House doors made of thin aluminium sheets over foam need something solid where the wind stay's bracket is screwed on. This part goes inside the leaf.

- The sheets are 38 mm apart.
- Datum: the middle of the bracket's screw row. Six 5.5 mm screws come from the room side at 18, 54 and 90 mm to the left and right, and reach 27 mm past the inner sheet.
- The leaf's top edge is 63 mm above the row, and the outer sheet's folded rim takes up the first 5.3 mm below it. Foam surrounds the rest and can be cut to suit.
- The bracket brings 2.1 kN, either way along the row, acting 34.5 mm off the leaf's inner face.
- No screw may reach the outer sheet.
- The leaf is opened by hand, so weight counts. -34 to 45 °C, with some damp.
- 180 a year.

A block of timber takes the screws' load and passes it on, through glue, to both sheets instead of one. Cedar is light, holds up in damp and conducts little heat through the door.

The block is 300 × 90 × 38 mm, sawn with the grain along its length, which is also the direction of the pull. Beyond the outermost screws 60 mm of wood remain, about eleven screw diameters, so that the end doesn't shear out. Glue on one face alone would see 2100 / (300 × 90) = 0.08 MPa.

The top edge lies 57.5 mm above the screws, just clear of the folded rim, and the bottom edge 32.5 mm below them.

Six pilot holes of 3.7 mm are drilled in a jig, because the screws stand in one line along the grain and could split it. They go right through, but the screws end 11 mm before the outer sheet.

CAD program (build123d, mm):

```python
"""Stay block. y counts from the foot of the doorway, so the middle of the screw row is at x = 0, y = 1903.
The outer sheet lies at z = 0, the inner one at z = -38."""

from build123d import *

FOAM = 38
OPENING_H = 1970
CORE_EDGE = 5.5
SMALL_PILOT = 3.7
HEAD_GAP = 4
STAY_BLOCK = (300, 90)
STAY_AT = 1925
STAY_PITCH = 36
STAY_DROP = 22
STAY_ROW = [(i - 2.5) * STAY_PITCH for i in range(6)]  # these screws share the 2.1 kN of a 20 m/s gust on the open leaf
CUT = Mode.SUBTRACT


def oblong(x0, x1, y0, y1):
    """Corners counter-clockwise; the edges are bottom, right, top, left."""
    (x0, x1), (y0, y1) = sorted((x0, x1)), sorted((y0, y1))
    return [(x0, y0), (x1, y0), (x1, y1), (x0, y1)]


def outline(points, on=Plane.XY):
    """A sketch through corners (x, y) or (x, y, radius)."""
    if sum(a[0] * b[1] - b[0] * a[1] for a, b in zip(points, points[1:] + points[:1])) < 0:
        points = points[::-1]
    with BuildSketch(on) as sketch:
        Polygon(*[p[:2] for p in points], align=None)
        for x, y, radius in [p for p in points if len(p) == 3 and p[2]]:
            fillet(sketch.vertices().sort_by_distance((x, y))[0], radius)
    return sketch.sketch


def prism(points, z0, z1, on=Plane.XY, mode=Mode.ADD):
    extrude(outline(points, on.offset(z0)), z1 - z0, dir=on.z_dir, mode=mode)


def block(x0, x1, y0, y1, z0, z1, r=0, on=Plane.XY, mode=Mode.ADD):
    prism([(*p, r) for p in oblong(x0, x1, y0, y1)], z0, z1, on, mode)


def drill(places, d, depth, lead=0):
    """Holes down each place's z axis, begun lead above it."""
    if places:
        with Locations(*[place * Pos(0, 0, lead) for place in places]):
            Cylinder(d / 2, depth + lead, align=(Align.CENTER, Align.CENTER, Align.MAX), mode=CUT)


CORE_TOP = OPENING_H - HEAD_GAP - CORE_EDGE

with BuildPart() as part:
    block(-STAY_BLOCK[0] / 2, STAY_BLOCK[0] / 2, CORE_TOP - STAY_BLOCK[1], CORE_TOP, -FOAM, 0)
    drill([Pos(x, STAY_AT - STAY_DROP) for x in STAY_ROW], SMALL_PILOT, FOAM)

result = part.part
```
